- Forms the hinge of a swing arm that carries a robot's drive wheel. The arm turns by less than 10 degrees, many times a day.
- Datum: inner face of the outer bracket cheek; distances run inboard. The inner cheek's face is at 80.6 mm.
- A fixed 12 mm shaft passes through both cheeks.
- Arm: aluminium, from 2.1 to 17.1 mm, with a 20 mm bore. The sleeve is pressed in from inboard and must not work loose or shift.
- Two plain bushes, 14 mm outside and 12 mm long, with flanges 20 mm across and 1 mm thick, go into the sleeve's ends and run against the cheeks with 0.3 mm of play each.
- Wheel: its middle is at 43.1 mm. Worst upward load is 1,670 N, when the robot, 170 kg with its payload, is tipped onto one wheel.
- Two per robot, 2,000 a year; dusty indoor air.

The wheel stands 33.5 mm to one side of the arm, so its load twists the hinge: 1,670 × 33.5 = 56 N m. Bushes set straight into the 15 mm arm would be too close together to resist that. The sleeve spreads them over almost the whole space between the cheeks. It is 78 mm long, which puts the middles of the bushes' seats 67 mm apart and loads each with about 840 N from the twist.

It is turned from free-cutting steel and blackened. The seat is 20.04 mm in diameter, 0.04 mm over the arm's bore. A 24 mm shoulder stops against the arm and fixes its place. The seat is 15.8 mm long, so it stands 0.8 mm proud of the arm and carries the outer bush's flange clear of it.

The weakest section is the seat, 20 mm outside and 14 mm inside: 56,000 / 597 = 94 MPa. The bore is 14 mm all the way, which suits both bushes.

CAD program (OpenSCAD, mm):

```openscad
// Pivot sleeve. z = 0 is the shoulder that bears on the arm; the seat is pressed in.

$fn = 96;

ARM_X = 221;
ARM_T = 15;
BUSH = [14, 12, 20, 1];
SLEEVE_D = 24;
SLEEVE_SEAT = 20;
PIVOT_PLAY = 0.3;
WELL_T = 4;
WELL_X = 230.6;
FRAME_T = 3;
WALL_X = 143;

// A profile of (diameter, z) revolved about z.
module turned(profile) {
    rotate_extrude()
        polygon([for (p = profile) [p[0] / 2, p[1]]]);
}

// Between the bracket's two cheeks.
pivot_span = WELL_X - WALL_X - FRAME_T - WELL_T;

short = WELL_X - ARM_X + ARM_T / 2 - BUSH[3] - PIVOT_PLAY;
long = pivot_span - 2 * (BUSH[3] + PIVOT_PLAY) - short;
seat = SLEEVE_SEAT + 0.04;
bore = BUSH[0];

turned([
    [bore + 1, -short],
    [seat - 1, -short],
    [seat, 0.5 - short],
    [seat, 0],
    [SLEEVE_D, 0],
    [SLEEVE_D, long - 0.5],
    [SLEEVE_D - 1, long],
    [bore + 1, long],
    [bore, long - 0.5],
    [bore, 0.5 - short]
]);
```
